Lower cover of a quadcopter's body. Datum: craft centre, x right as seen by someone who stands in front of the craft and looks at it, y to the tail, z up from the underside of the metal plate above.

- Meets the upper cover at z 19. Half widths there: 41 at the nose (y -99), 37 at the waist, 39 at y 28 to 61, 31 at the tail (y 124).
- A bulkhead on the plate, which is 67 wide there, closes the nose from z 2 up; its rear face is at y -99.5.
- Upper cover's M2.5 pillars, 6 mm thick, end at z 17.6: x ±31.5, y -84; x ±29, y 0; x ±24.3, y 113.5.
- Battery rails, top at z -4.5, are screwed to the plate through this part: M3, x ±24.3, y -20 and 44.
- The battery's spine, 31 wide in front and topping at z -4.8 with its edge rounded by 0.6, must stop at y -30 against 65 N.
- Passing through: connector, 24 wide, y -45 to -24; USB-C plug at y 71.
- A latch bar, 5 by 2.8, slides 3.8 along x at y 58.8, toward -x from rest. At rest its tooth passes the floor at x -23 to -17 and its button's stem at x 31 to 34.5. A spring, 2.8 across and 12 long, pushes on its end at x -23.
- Warm air arrives from a duct 30.6 wide, y 108 to 120, z 13, and must not recirculate. The outside of the duct's end wall is at y 121.3. In front of the duct's mouth a heat sink ends at y 108, with its underside at z 10.5.
- Outdoors; 1,000 a year.

So many seats and openings in one thin cover call for moulding. ASA stands sun and weather, and the wall is 1.5 mm.

The cover's screws sit at the top of deep wells, so short M2.5 x 6 screws reach the pillars near the seam. Each well ends in a shallow recess that centres its pillar, and a rib ties it to the side wall. Round the rail screws stand 3 mm pads that fill the gap to the plate, so tightening does not bend the floor.

Two blocks under the floor stop the spine. They touch it over about 2 x 1.9 mm each, below its rounded edge, so 65 N gives 8.6 MPa, well under the 40 MPa or so at which ASA yields. The latch runs in a channel 5.4 mm wide, and the ends of its floor slot limit its travel.

For the warm air, a 1 mm fence rises from the floor to 0.3 mm below the duct, round six slots 3.8 mm wide. The air leaves downward, but with the fence alone some would turn back. The duct's end wall stands 0.7 mm clear of the tail wall, and that gap, 31 mm long, has 21 mm². The gaps over the fence's sides, 13 mm long each, and the 0.4 mm between its front, 31 mm long, and the heat sink have 20 mm² more. Beside the slots' 214 mm² that makes 41 mm², so about a sixth of the air could turn back. A foam strip 1.5 mm thick, stuck to the tail wall level with the foot of the duct's end wall, closes the first gap. Strips 1.5 mm thick and 3 mm high, stuck to the outside of the fence, close the others: along the sides they stand 1 mm above its edge, and in front the strip's top is at z 11.5, so that the heat sink squeezes it by 1 mm. The upper cover stands on a 0.6 mm tongue on the rim, which leaves an even shadow line.

The nose end is open, and the bulkhead covers it only above the plate. Under the plate a plain floor would leave a slot 3 mm high and about 75 mm wide, which would take in rain in forward flight. A wall along the floor's front edge, 1.5 mm thick and 2.8 mm high, closes it to 0.2 mm. Beside the plate, from x ±34 outward, this wall is 6 mm high, so that it ends behind the bulkhead; at 2.8 mm it would leave a hole of about 4 x 2.2 mm in each corner.

The model, in CadQuery, without the foam strips:

```python
"""Bottom shell. x and y are the brief's; z counts from the ground, so the underside of the plate, the brief's z 0, is at 54 here."""

import math
import cadquery as cq

ARM_TOP, ARM_T = 92, 6
ARM_Z = ARM_TOP - ARM_T
WALL, SEAM_Z, SEAM_GAP, FLOOR_Z = 1.5, 73, 0.6, 49.5
SHELL_FRONT_Y = -99.2
TAIL_TOP_Y = 121.5
TAIL_Y = 124.5
HULL = [(SHELL_FRONT_Y, 41, 38.6, FLOOR_Z), (-35, 41.2, 38.8, FLOOR_Z), (-22, 37.8, 36.2, FLOOR_Z), (19, 37.2, 35.8, FLOOR_Z), (28, 39.2, 37.6, FLOOR_Z),
        (61, 39.2, 37, FLOOR_Z), (78, 36.4, 35, FLOOR_Z), (92, 34.8, 33.4, FLOOR_Z), (126, 31.2, 30.4, 62)]
HULL_R = 2.5
SHELL_SCREWS = [(s * x, y) for x, y in ((31.5, -84), (29, 0), (24.3, 113.5)) for s in (1, -1)]
BOSS_D, WELL_D, SPIGOT_H = 6, 5, 0.8
VENTS, VENT_PITCH, VENT_W, VENT_YS, OUTLET_Y, OUTLET_WALL = 6, 5, 3.8, (110.4, 120), 108.4, 1
PORT_Y, PORT_SIZE = 71, (13, 7.4)  # room for the grip of a USB-C plug
PLATE_T = 2
STANDOFF_L = 28
TOP_PLATE_Z = ARM_Z - PLATE_T
BOTTOM_PLATE_Z = TOP_PLATE_Z - STANDOFF_L - PLATE_T
SINK_Z = 64.5
SINK_BASE = 2.5
FAN_SIZE = 30
FAN_PLAY = 0.3
SPINE_YS = (-30, 56)
SPINE_NECK = 17
SLIDE_SCREW_X = 24.3
SLIDE_SCREW_YS = (-20, 44)
SOCKET_YS = (-45, -31)
SOCKET_W = 24
TONGUE_REACH = 6
LATCH_Y = 58.8
LATCH_W = 5
LATCH_TRAVEL = 3.8
LATCH_END_X = -23
BUTTON_X = 31
BUTTON_STEM = 3.5
SPRING_D = 2.8
SPRING_L = 12
CLEAR = {2: 2.2, 2.5: 2.7, 3: 3.2, 4: 4.3}


def slope(degrees):
    return math.tan(math.radians(degrees))


def mirrored(half):
    """A whole outline from its right half."""
    return [*half, *[(-x, y) for x, y in reversed(half)]]


def between(rows, at, column):
    """A column of the rows, read at a place between two of them."""
    a, b = next((a, b) for a, b in zip(rows, rows[1:]) if a[0] <= at <= b[0])
    return a[column] + (b[column] - a[column]) * (at - a[0]) / (b[0] - a[0])


def block(xs, ys, zs):
    """A box between two values on each axis."""
    size = [abs(b - a) for a, b in (xs, ys, zs)]
    return cq.Workplane("XY", origin=(min(xs), min(ys), min(zs))).box(*size, centered=False)


def rods(places, d, start, end, draft=0):
    """Pins or holes at places, from the height start to end; d holds at the start, and draft narrows them toward the end."""
    length = abs(end - start)
    foot, way = cq.Vector(0, 0, start), cq.Vector(0, 0, end - start)
    if draft:
        rod = cq.Solid.makeCone(d / 2, d / 2 - length * slope(draft), length, foot, way)
    else:
        rod = cq.Solid.makeCylinder(d / 2, length, foot, way)
    return cq.Workplane("XY").pushPoints(places).eachpoint(lambda loc: rod.moved(loc))


SLIDE_SCREWS = [(s * SLIDE_SCREW_X, y) for s in (1, -1) for y in SLIDE_SCREW_YS]
DUCT_Z = SINK_Z + SINK_BASE
DUCT_X = FAN_SIZE / 2 + FAN_PLAY  # half its width inside, at the rim


def behind_tail(wall, z, lean):
    """All that lies behind a tail wall which leans forward from the seam down to the height z."""
    y = TAIL_Y - wall
    line = [(y, SEAM_Z + 2), (y, SEAM_Z - 1.1), (y - lean, z)]
    return cq.Workplane("YZ").polyline([*line, (TAIL_Y + 9, z), (TAIL_Y + 9, SEAM_Z + 2)]).close().extrude(50, both=True)


TAIL_LEAN = (TAIL_Y - TAIL_TOP_Y) * 2  # over 30 of height


def shell_ribs(low, high, rows, inset):
    """Ribs that tie the screw bosses to the side walls."""
    ribs = cq.Workplane("XY")
    thin, thick = 0.5, 0.5 + abs(high - low) * slope(0.6)
    for x, y in SHELL_SCREWS:
        s = math.copysign(1, x)
        ribs = ribs.add(
            cq.Workplane("YZ", origin=(x + s * inset, 0, 0))
            .polyline([(y - thin, low), (y + thin, low), (y + thick, high), (y - thick, high)])
            .close()
            .extrude(s * (between(rows, y, 1) - abs(x) - inset))
        )
    return ribs


HULL_TOP = SEAM_Z - SEAM_GAP


def hull_section(row, wall, past=0):
    y, seam, bottom, floor = row
    lean = (seam - bottom) / (HULL_TOP - floor)
    side = lambda z: bottom + lean * (z - floor) - wall
    high = HULL_TOP + past
    points = mirrored([(side(floor + wall), floor + wall), (side(high), high)])
    section = cq.Sketch().polygon([*points, points[0]]).vertices("<Y").fillet(HULL_R - wall).reset()
    return section.moved(cq.Location(cq.Vector(0, 0, (y == SHELL_FRONT_Y) * past - y)))


def hull_loft(wall, past=0):
    return cq.Workplane("XZ").placeSketch(*[hull_section(row, wall, past) for row in HULL]).loft(ruled=True)


def seam_lip():
    """A low tongue on the rim; the top shell stands on it and leaves a shadow line."""
    def rim(inset, past):
        half = [(seam - inset, y + (y == SHELL_FRONT_Y) * (0.5 - past)) for y, seam, *_ in HULL[:-1]]
        half.append((between(HULL, TAIL_Y, 1) - inset, TAIL_Y - inset))
        return cq.Workplane("XY", origin=(0, 0, HULL_TOP)).polyline(mirrored(half)).close().extrude(SEAM_GAP)

    return rim(0.55, 0).cut(rim(WALL - 0.05, 2))


SPRING_X = LATCH_END_X - SPRING_L
FLOOR_TOP = FLOOR_Z + WALL
WELL_TOP = HULL_TOP - SPIGOT_H - WALL


def hull_skin():
    skin = (
        hull_loft(0)
        .cut(behind_tail(0, SEAM_Z - 30, TAIL_LEAN))
        .cut(rods(SHELL_SCREWS, WELL_D, WELL_TOP, FLOOR_Z - 1, draft=-0.6))
    )
    for s in (1, -1):  # stops for the battery
        skin = skin.union(block((s * 13.5, s * SPINE_NECK), (SPINE_YS[0] - 5, SPINE_YS[0]), (FLOOR_Z - 2.8, FLOOR_Z + 0.5)))
    return skin


def hull_room():
    """The hollow of the bottom shell, with all that opens into it."""
    channel = LATCH_W / 2 + 0.2
    room = (
        hull_loft(WALL, 2)
        .cut(behind_tail(WALL, SEAM_Z - 30, TAIL_LEAN))
        .cut(rods(SHELL_SCREWS, WELL_D + 2.8, HULL_TOP, FLOOR_Z, draft=-0.6))
        .cut(shell_ribs(HULL_TOP - 1, FLOOR_Z, HULL, 3.3))
        .union(rods(SHELL_SCREWS, BOSS_D + 0.2, HULL_TOP - SPIGOT_H, HULL_TOP + 1))
        .union(rods(SHELL_SCREWS, CLEAR[2.5], WELL_TOP - 0.5, HULL_TOP))
    )
    # a wall along the floor's front edge keeps rain out; beside the bottom plate it rises behind the bulkhead
    for xs, high in (((-45, 45), BOTTOM_PLATE_Z - 0.2), ((34, 45), FLOOR_TOP + 6), ((-45, -34), FLOOR_TOP + 6)):
        room = room.cut(block(xs, (SHELL_FRONT_Y - 3, SHELL_FRONT_Y + WALL), (FLOOR_Z, high)))
    # pads under the bottom plate, through which the slides are screwed
    room = room.cut(rods(SLIDE_SCREWS, 6.4, BOTTOM_PLATE_Z, FLOOR_Z, draft=-1))
    room = room.union(rods(SLIDE_SCREWS, CLEAR[3], FLOOR_Z - 1, BOTTOM_PLATE_Z + 1, draft=-0.6))
    # guide of the latch, and the seat of its spring
    room = (
        room
        .cut(block((SPRING_X - 2.2, BUTTON_X + 2), (LATCH_Y - channel - 1.1, LATCH_Y + channel + 1.1), (FLOOR_Z, BOTTOM_PLATE_Z - 0.1)))
        .union(block((LATCH_END_X - LATCH_TRAVEL - 0.3, BUTTON_X + 3), (LATCH_Y - channel, LATCH_Y + channel), (FLOOR_TOP, BOTTOM_PLATE_Z)))
        .union(block((SPRING_X, LATCH_END_X), (LATCH_Y - SPRING_D / 2 - 0.15, LATCH_Y + SPRING_D / 2 + 0.15), (FLOOR_TOP, BOTTOM_PLATE_Z)))
    )
    for xs in ((LATCH_END_X - LATCH_TRAVEL - 0.3, -SPINE_NECK + 0.3), (BUTTON_X - LATCH_TRAVEL, BUTTON_X + BUTTON_STEM)):
        room = room.union(block(xs, (LATCH_Y - channel, LATCH_Y + channel), (FLOOR_Z - 0.5, FLOOR_TOP + 0.5)))
    # openings for the battery socket and the service port
    room = room.union(block((-SOCKET_W / 2 - 0.4, SOCKET_W / 2 + 0.4), (SOCKET_YS[0] - 0.4, SPINE_YS[0] + TONGUE_REACH + 0.5),
                            (FLOOR_Z - 0.5, FLOOR_TOP + 0.5)))
    port = cq.Workplane("XY", origin=(0, PORT_Y, FLOOR_Z - 0.5)).rect(*PORT_SIZE).extrude(WALL + 1).edges("|Z").fillet(2)
    room = room.union(port)
    # the air outlet, in a wall that rises to the duct; foam strips close the gaps, so that no warm air goes round again
    inside, outside, end = DUCT_X, DUCT_X + OUTLET_WALL, TAIL_Y + 2

    def fence(z, grow):
        half = [(outside + grow, OUTLET_Y - grow), (outside + grow, end + grow),
                (inside - grow, end + grow), (inside - grow, OUTLET_Y + OUTLET_WALL + grow)]
        return cq.Wire.makePolygon([cq.Vector(x, y, z) for x, y in mirrored(half)], close=True)

    height = DUCT_Z - FLOOR_Z
    outlet = cq.Solid.makeLoft([fence(DUCT_Z - 0.3, 0), fence(DUCT_Z - 0.3 - height, height * slope(0.6))])
    vents = (
        cq.Workplane("XY", origin=(0, sum(VENT_YS) / 2, FLOOR_Z))
        .rarray(VENT_PITCH, 1, VENTS, 1)
        .rect(VENT_W, VENT_YS[1] - VENT_YS[0])
        .extrude(height)
        .edges("|Z")
        .fillet(1)
    )
    return room.cut(cq.Workplane(obj=outlet)).union(vents)


result = hull_skin().cut(hull_room()).union(seam_lip())
```
